When a toy robot drives into a wall, a sliding tab at each toe must be pushed in and work a switch. The tab runs in a sleeve whose inner mouth, the datum, is 26.4 × 7.4 mm and narrows forward by 0.6° a side; the toe's outer wall, curved to 35 mm radius, lies 16.5 mm ahead of it, fixed stops lie 3.55 mm behind it, and the switch's face is 8.6 mm behind, with a 3 mm plunger that stands out 5 mm, closes after 1 mm and may travel 2.5 mm. Round the plunger sits a return spring, 5.4 mm outside, of 0.35 mm wire and 7 mm long as fitted; the robot pushes with 9 N at most, and 200,000 tabs are needed a year.

The tab needs a guided body, a stop in both directions and a nose for the plunger, all in one ABS moulding.

The body is 26 × 7 mm, with 0.2 mm of play all round. Its face follows the toe at 37.5 mm radius, so it stands 2.5 mm proud and is still about 0.5 mm proud when fully pressed.

A flange of 30 × 8.8 mm, 1.6 mm thick, cannot pass the sleeve. It meets the stops after 1.95 mm. The spring's 7 mm just fits between flange and switch.

A 4.3 mm post centres the spring, whose inside is 4.7 mm. The post is 1.8 mm long, which leaves 0.2 mm before the plunger. The switch therefore closes after 1.2 mm, and the plunger goes in 1.75 mm at most, short of its own end.

Two pockets and a hole from behind leave a 1.6 mm skin at the face, so that it sinks less. Between the pockets a core 6.5 mm wide still backs the middle of the face, with at least 2.4 mm of plastic round its hole, so a slight sink can show there.

The model, in FreeCAD:

```python
"""Toe tab."""

import math
import FreeCAD as App
import Part
from FreeCAD import Vector

FRONT, REAR = -1, 1  # forward and back, along y
LEFT, RIGHT = 1, -1  # the robot's own sides, along x
THIN = 1.6  # inner mouldings
BASE_PLAN = {FRONT: (81, 42, 46, 35), REAR: (81, 57, 35, 22)}
PIN_DRAFT = 0.6
TOE_W, TOE_H, TOE_PROUD = 26, 7, 2.5
TOE_Y = -64.5
TOE_L = 22
TOE_FLANGE = (30, 8.8)
TOE_POST_D, TOE_POST_L = 4.3, 1.8  # seats the spring and presses the plunger


def slope(degrees):
    return math.tan(math.radians(degrees))


def rectangle(width, height, corner, y, x=0.0):
    """A round-cornered outline, width along x and height along z, in the plane at y."""
    edges = []
    last = None
    first = None
    for i, k, start in ((1, -1, 270), (1, 1, 0), (-1, 1, 90), (-1, -1, 180)):
        cx = x + i * (width / 2 - corner)
        cz = k * (height / 2 - corner)
        a, b, c = [
            Vector(cx + corner * math.cos(math.radians(start + turn)), y, cz + corner * math.sin(math.radians(start + turn)))
            for turn in (0, 45, 90)
        ]
        if last is None:
            first = a
        else:
            edges.append(Part.LineSegment(last, a).toShape())
        edges.append(Part.Arc(a, b, c).toShape())
        last = c
    edges.append(Part.LineSegment(last, first).toShape())
    return Part.Wire(edges)


def drafted(width, height, corner, y, length, draft, x=0.0):
    """A round-cornered block raised forward from the plane at y; it narrows as it rises."""
    inset = length * slope(draft)
    near = rectangle(width, height, corner, y, x)
    far = rectangle(width - 2 * inset, height - 2 * inset, corner - inset, y - length, x)
    return Part.makeLoft([near, far], True, True)


def make_toe_tab():
    """Its flange lies behind y = 0, and its face follows the toe."""
    _, _, y, radius = BASE_PLAN[FRONT]
    toe = Vector(0, -y - TOE_Y, -10)
    back = Vector(0, 1, 0)

    tab = drafted(TOE_W, TOE_H, 0.8, 0, TOE_L, PIN_DRAFT)
    tab = tab.common(Part.makeCylinder(radius + TOE_PROUD, 20, toe))
    face = min(tab.Faces, key=lambda f: f.CenterOfMass.y)
    tab = tab.makeFillet(0.5, face.Edges)

    flange = Part.Face(rectangle(*TOE_FLANGE, 0.8, 0)).extrude(Vector(0, THIN, 0))
    tab = tab.fuse(flange).removeSplitter()

    for hand in (LEFT, RIGHT):
        pocket = drafted(8.5, TOE_H - 2.6, 0.6, THIN, TOE_L, PIN_DRAFT, hand * 7.3)
        tab = tab.cut(pocket.common(Part.makeCylinder(radius + TOE_PROUD - THIN, 20, toe)))

    half = TOE_POST_D / 2
    post = Part.makeCone(half, half - 0.05, TOE_POST_L - 0.3, Vector(0, THIN, 0), back)
    tip = Part.makeCone(half - 0.05, half - 0.3, 0.3, Vector(0, THIN + TOE_POST_L - 0.3, 0), back)
    tab = tab.fuse(post.fuse(tip)).removeSplitter()

    start = -TOE_Y - y - radius - TOE_PROUD
    depth = TOE_POST_L - start
    hole = Part.makeCone(1.7 / 2, 1.7 / 2 + depth * slope(PIN_DRAFT), depth, Vector(0, THIN + start, 0), back)
    return tab.cut(hole)


result = make_toe_tab()
Part.show(result)
```
